In a wafer lift, a bellows seals the moving shaft against the air. This part closes the bellows' upper end and ties it to the shaft. Heights run from the bellows' end.
- Bellows: metal, 40 mm outside, 20 mm inside, of 0.13 mm sheet, below the part.
- Shaft: 316L, 16.45 mm in diameter, passing through. Above the part it steps out to 20 mm, at 3.6 mm.
- Both joints must be leak-tight at 0.01 mbar, without elastomer, and leave no gap open to the vacuum.
- Air and stretched bellows pull the part down, away from the step, with 54 N.
- It travels 70 mm with the shaft, past a fixed block whose face is 23 mm from the axis.
- Traces of oxygen plasma reach its underside. A million lifts are wanted.
- One per lift, 100 a year.

Two welds do the sealing, so the shape follows from them. I turn the head from stainless 316L, the shaft's own material, and the finished weldment is vacuum cleaned.

It is a disc 40 mm across, matching the bellows, which passes the fixed block with 3 mm to spare. The 16.5 mm bore slides over the shaft until the top face meets the step, and that sets its height before welding. The weld to the shaft runs round the underside, so the narrow gap in the bore opens to the air and cannot trap gas in the vacuum. It carries 54 N over a 52 mm seam, about 1 N per mm.

At the lower rim a groove 1.1 mm high leaves a lip 0.4 mm thick and 1.5 mm wide. The bellows' sheet is only 0.13 mm, and a full-thickness rim would carry off the heat that the joint needs.

The disc is 3.6 mm thick. Even with all 54 N at its rim, bending at the bore would stay under 10 MPa.

The model, in CadQuery:

```python
"""Lift head."""

import cadquery as cq

EDGE = 0.4
BELLOWS_OD = 40
WELD_LIP, WELD_RELIEF, WELD_NECK = 0.4, 1.5, 37  # the lip that the bellows' end is welded to
HEAD_DISC = 3.6
RAM_D = 16.5


def turned(*outline):
    """Revolves (diameter, z) corners about z."""
    return (
        cq.Workplane("XZ")
        .polyline([(d / 2, z) for d, z in outline])
        .close()
        .revolve(360, (0, 0, 0), (0, 1, 0))
    )


# Closes the top of the bellows at z = 0, and is welded round the shaft from the vacuum side
head = turned((RAM_D, 0), (BELLOWS_OD, 0), (BELLOWS_OD, WELD_LIP), (WELD_NECK, WELD_LIP), (WELD_NECK, WELD_RELIEF), (BELLOWS_OD, WELD_RELIEF),
              (BELLOWS_OD, HEAD_DISC), (RAM_D + 2 * EDGE, HEAD_DISC), (RAM_D, HEAD_DISC - EDGE))

result = head
```
